- Job: seal a steel connector plate to the rear face of a robot's base, against dust and splashing water (IP54).
- The plate is flat, 4 mm thick, 160 x 128 mm, with corners of 6 mm radius.
- Behind it the base has a milled face with a window of 136 x 104 mm, with corners of 8 mm radius, on the same centre.
- Six M5 screws clamp the joint, at (±74, ±58) and (0, ±58) mm from that centre.
- The joint is opened for service and should close again with the same seal.
- Traces of grease and oil are likely. Needed: 1,000 a year.

Both faces are flat and the screws pass through the sealing land, so a full-face gasket fits better than a cord, which would have to weave round them. NBR stands the grease.

The sheet is 1 mm thick and is meant to be pressed to 0.8 mm. The outline follows the plate and the opening follows the window, which leaves a land 12 mm wide. The six 5.5 mm holes lie in its middle, with 3.25 mm of rubber on each side, so water that gets into a screw hole still meets a seal.

A steel-rule die cuts outline, window and holes in one stroke.

CAD program (CadQuery, mm):

```python
"""Panel gasket."""

import cadquery as cq


class Thread:
    def __init__(self, pitch, clear, head, key):
        self.pitch, self.clear, self.head, self.key = pitch, clear, head, key


METRIC = {3: Thread(0.5, 3.4, 5.5, 2.5), 4: Thread(0.7, 4.5, 7, 3), 5: Thread(0.8, 5.5, 8.5, 4), 6: Thread(1, 6.6, 10, 5),
          8: Thread(1.25, 9, 13, 6), 10: Thread(1.5, 11, 16, 8), 12: Thread(1.75, 13.5, 18, 10), 16: Thread(2, 17.5, 24, 14)}


def corners(x, y):
    return [(x, y), (-x, y), (-x, -y), (x, -y)]


GASKET_T = 1
WINDOW_W = 136
WINDOW_H = 104
PANEL_W = 160
PANEL_H = 128
PANEL_SCREWS = [*corners(74, 58), (0, 58), (0, -58)]


window = cq.Workplane("XY").rect(WINDOW_W, WINDOW_H).extrude(GASKET_T).edges("|Z").fillet(8)

gasket = (
    cq.Workplane("XY")
    .rect(PANEL_W, PANEL_H)
    .extrude(GASKET_T)
    .edges("|Z")
    .fillet(6)
    .cut(window)
    .faces(">Z")
    .workplane(origin=(0, 0, GASKET_T))
    .pushPoints(PANEL_SCREWS)
    .hole(METRIC[5].clear)
)

result = gasket
```
